To tune an RF generator, the user turns a small knob through 5.5 turns, finely, with two fingers. Behind it a dial disc turns six times more slowly. Datum: the disc's front face and the common axis.

- Shaft: 6 mm steel, earthed, ends 6.3 mm in front of the disc; a flat 0.5 deep runs along all of that length.
- The disc must turn freely behind the knob. Its pointer mark begins 11.8 mm from the axis and must stay visible.
- A decorative disc, 16 × 1, is glued into the knob's front.
- The knob must stay behind the cabinet's front, 16.8 mm before the dial disc.
- A second knob like it stands 44 mm away.
- Friction at the shaft is under 0.01 N m.
- 200 a year, in a lab, handled daily.

The pointer mark limits the radius to 11.8 mm, so I make the knob 20 mm in diameter. That leaves 24 mm between the two knobs for fingers.

It starts 0.5 mm in front of the dial disc, which can then turn at its own speed, and is 9 mm long. That keeps it 7 mm behind the cabinet's front. The blind bore is 6.5 deep and takes 5.8 mm of shaft. An M3 set screw, 3.5 mm from the dial disc, bears on the flat.

Eight shallow flutes, 0.8 deep, give grip for fine turning. The set screw lies between two of them, where the rim is whole. A recess of 16.2 × 1 takes the decorative disc.

Turned aluminium needs no tool of its own, and black anodising bears daily handling. As the shaft is earthed, metal is safe here.

The part in CadQuery (millimetres):

```python
"""Match knob."""

import cadquery as cq

M3 = 3
LEAD_IN = 0.5
EASY = 0.2
SHEET_GAP = 0.5
KNOB_BORE = 9.5
KNOB_SCREW = 6
MATCH_SKIRT = (28, 2.5)
MATCH_KNOB = (20, 12)
KNOB_CAP = (16, 1)
FLUTES = 8
FLUTE_D = 4
FLUTE_L = 6.5
FLUTE_CIRCLE = 22.4
SPINDLE_D = 6


def knob_seat(knob, d):
    """Bores a knob of that diameter for its spindle and set screw."""
    bottom = MATCH_SKIRT[1] + SHEET_GAP
    spindle = cq.Workplane("XY", origin=(0, 0, bottom)).circle(SPINDLE_D / 2).extrude(KNOB_BORE - bottom)
    screw = cq.Workplane("XZ", origin=(0, 0, KNOB_SCREW)).circle(M3 / 2).extrude(d)
    return knob.cut(spindle).cut(screw)


def make_match_knob():
    """z = 0 is the back of the dial disc (MATCH_SKIRT), 2.5 behind the disc's front face."""
    d, h = MATCH_KNOB
    knob = (
        cq.Workplane("XY", origin=(0, 0, h))
        .circle(d / 2)
        .extrude(MATCH_SKIRT[1] + SHEET_GAP - h)
        .faces(">Z")
        .edges()
        .chamfer(LEAD_IN)
        .faces(">Z")
        .workplane(origin=(0, 0, h))
        .polarArray(FLUTE_CIRCLE / 2, 180 / FLUTES, 360, FLUTES)
        .circle(FLUTE_D / 2)
        .cutBlind(-FLUTE_L)
        .faces(">Z")
        .workplane(origin=(0, 0, h))
        .hole(KNOB_CAP[0] + EASY, KNOB_CAP[1])
    )
    return knob_seat(knob, d)


result = make_match_knob()
```
